At the rear of each track a wheel turns the rubber band round. It has a separate hub with the bearings; you design the disc that goes on it.

- Hub: spigot of 66 mm diameter, with a shoulder behind the disc.
- Track: its inner face must run on a radius of 105 mm. Two rows of guides, 20 mm high, stand 24 mm apart, and the disc runs between them. Along the same middle line the track has openings for the drive sprocket's teeth, 30 mm long and 22 mm wide, one every 60 mm.
- Load: in hard forward driving both runs of the track pull together, 4.8 kN in all on the wheel.
- Surroundings: mud, stones and spray.
- Number: 400 a year.

The guides' gap of 24 mm settles the thickness. A 15 mm disc leaves 4.5 mm on each side, so the track can wander a little before the guides touch. It is narrower than the track's openings, so it bears only on the 30 mm bridges between them, half of the track's length. Over an opening the rim dips in by no more than about 15² / (2 × 105) = 1.1 mm.

A solid disc would do, but four windows take out about 1.2 kg. They leave a rim 19 mm deep, a ring of about 13 mm round the hub, and four spokes 38 mm wide. If one spoke took the whole load it would see 4,760 / (38 × 15) = 8 MPa, so mild steel is ample. The windows' corners have 4 mm radii.

I cut it by laser from S235 plate. The bore is 66.3 mm, an easy fit on the spigot for welding; the bearing seats are bored afterwards, so they run true whatever the weld pulls. Powder coat follows.

The part in FreeCAD (millimetres):

```python
"""Idler wheel."""

import FreeCAD as App
import Part
from FreeCAD import Vector

IDLER_R = 105
WHEEL_T, RIM_R, SPOKE_W = 15, 78, 38
IDLER_SPOKE = 28
IDLER_SPIGOT = 66


def spoke_windows(rim, angle, hub):
    base = Vector(0, 0, -WHEEL_T)
    ring = Part.makeCylinder(rim, 2 * WHEEL_T, base).cut(
        Part.makeCylinder(hub, 2 * WHEEL_T, base)
    )
    quadrant = Part.makeBox(
        rim, rim, 2 * WHEEL_T, Vector(SPOKE_W / 2, SPOKE_W / 2, -WHEEL_T)
    )
    window = ring.common(quadrant)
    corners = [e for e in window.Edges if e.BoundBox.ZLength > WHEEL_T]
    window = window.makeFillet(4, corners)
    return [
        window.rotated(Vector(0, 0, 0), Vector(0, 0, 1), angle + turn)
        for turn in (0, 90, 180, 270)
    ]


wheel = Part.makeCylinder(IDLER_R, WHEEL_T, Vector(0, 0, -WHEEL_T / 2))
for window in spoke_windows(RIM_R + 8, IDLER_SPOKE, IDLER_SPIGOT / 2 + 13):
    wheel = wheel.cut(window)
wheel = wheel.cut(
    Part.makeCylinder(IDLER_SPIGOT / 2 + 0.15, 2 * WHEEL_T, Vector(0, 0, -WHEEL_T))
)

result = wheel
Part.show(result)
```
